A crawler's side plate needs one low fixing, an M12 bolt 62 mm above the floor, but the moving track lies between it and the frame. From the centre line outward, this piece starts at a 9.5 mm rail (outer face at 136 mm) and ends at the side plate's inner face at 256 mm, under a deck whose underside is 152.5 mm up; the track's inner face runs 22 mm up and its guide horns reach 44 mm up and 229.5 mm out, while fore and aft a roller and the sprocket leave 48 mm of room. The robot may lean its whole weight, 1,600 N, sideways on that bolt, and the yearly need is 200.

The piece has to go over the horns and come down outside them, so it is an inverted L cut from one plate. The beam lies against the deck and leaves 83 mm above the horns for stones to pass. The leg starts 234 mm out, 4.5 mm clear of the horns, and stops 50 mm up, well above the track's inner face.

With 1,600 N on the bolt, the force acts 78 mm below the beam's middle and bends it with 125 N m. A beam 25 mm deep in 19.05 mm plate sees 63 MPa, so S235 is enough. A 30 mm radius eases the inner corner between beam and leg.

The leg is 22 mm wide, which gives the M12 bolt nearly two diameters of thread right through it. A 15 mm tenon locates the beam in the rail. The outline is laser-cut, and the thread is tapped after welding, so that it lines up with the side plate.

CAD program (CadQuery, mm):

```python
"""Post, drawn lying flat: X runs outward from the robot's centre line, Y up from the floor, Z through the plate."""

import cadquery as cq

PLATE_10 = 9.53
PLATE_19 = 19.05
SIDE_Y = 256
SIDE_BOLT_Z = 162
POST_AT = (103, 62)
RAIL_Y = 136  # outer face
RAIL_IN = RAIL_Y - PLATE_10
DECK_Z = SIDE_BOLT_Z - PLATE_19 / 2
POST_BEAM_H = 25
POST_LEG_W = 22
POST_FOOT_Z = 50
POST_ARCH_R = 30
POST_TENON = (DECK_Z - POST_BEAM_H, DECK_Z - 10)

leg, beam = SIDE_Y - POST_LEG_W, DECK_Z - POST_BEAM_H
post = (
    cq.Workplane("XY")
    .polyline([
        (RAIL_Y, DECK_Z),
        (RAIL_Y, POST_TENON[1]),
        (RAIL_IN, POST_TENON[1]),
        (RAIL_IN, POST_TENON[0]),
        (leg, beam),
        (leg, POST_FOOT_Z),
        (SIDE_Y, POST_FOOT_Z),
        (SIDE_Y, DECK_Z),
    ])
    .close()
    .extrude(PLATE_19)
    .edges(cq.selectors.NearestToPointSelector((leg, beam, PLATE_19 / 2)))
    .fillet(POST_ARCH_R)
    .edges(cq.selectors.NearestToPointSelector((leg, POST_FOOT_Z, PLATE_19 / 2)))
    .fillet(3)
)
bolt_hole = (
    cq.Workplane("YZ", origin=(SIDE_Y, POST_AT[1], PLATE_19 / 2))
    .circle(12 / 2)
    .extrude(-POST_LEG_W)
)

result = post.cut(bolt_hole)
```
